Behind its two driven wheels, a small fighting robot rests on a sliding foot. This is that foot.

- The robot's flat belly is 3 mm above a smooth wooden floor.
- The belly has a blind hole, 3.2 mm in diameter and 4 mm deep, on the centre line. All positions are from its axis.
- The belly ends 4 mm behind the hole.
- The foot slides in every direction as the robot turns, and must not catch on joints in the floor.
- It carries about 0.3 N at rest, and the whole weight of 1.5 N when the robot rears up.
- It must not drop out when the robot is thrown about.
- One is needed a year.

The foot fills the 3 mm under the belly and needs no screw for 1.5 N. A 3 mm peg, 3.6 mm long, is glued into the hole. The 0.2 mm on diameter and 0.4 mm at the end leave room for glue, and the peg's tip is chamfered.

A rim of 7.6 mm diameter spreads the load on the belly and stays inside its rear edge. Below the rim the foot tapers to a 5 mm sole, so its sloping side rides up on a joint in the floor from any direction.

It is printed solid in PLA, standing on its sole, with a brim because the sole is so small. A worn foot costs next to nothing to print again.

The part in FreeCAD (millimetres):

```python
"""Tail skid."""

import FreeCAD as App
import Part
from FreeCAD import Vector

PLAY = 0.2
LEAD_IN = 0.3
BELLY_Z = 3
SKID_D = 7.6
SKID_FOOT_D = 5
SKID_RIM = 1
SKID_PEG_D = 3
SKID_PEG_L = 4

foot = Part.makeCone(SKID_FOOT_D / 2, SKID_D / 2, BELLY_Z - SKID_RIM)
rim = Part.makeCylinder(SKID_D / 2, SKID_RIM, Vector(0, 0, BELLY_Z - SKID_RIM))
peg = Part.makeCylinder(SKID_PEG_D / 2, SKID_PEG_L - 2 * PLAY, Vector(0, 0, BELLY_Z))
skid = foot.multiFuse([rim, peg]).removeSplitter()
top_edge = max(skid.Edges, key=lambda e: e.CenterOfMass.z)
skid = skid.makeChamfer(LEAD_IN, [top_edge])

result = skid
Part.show(result)
```
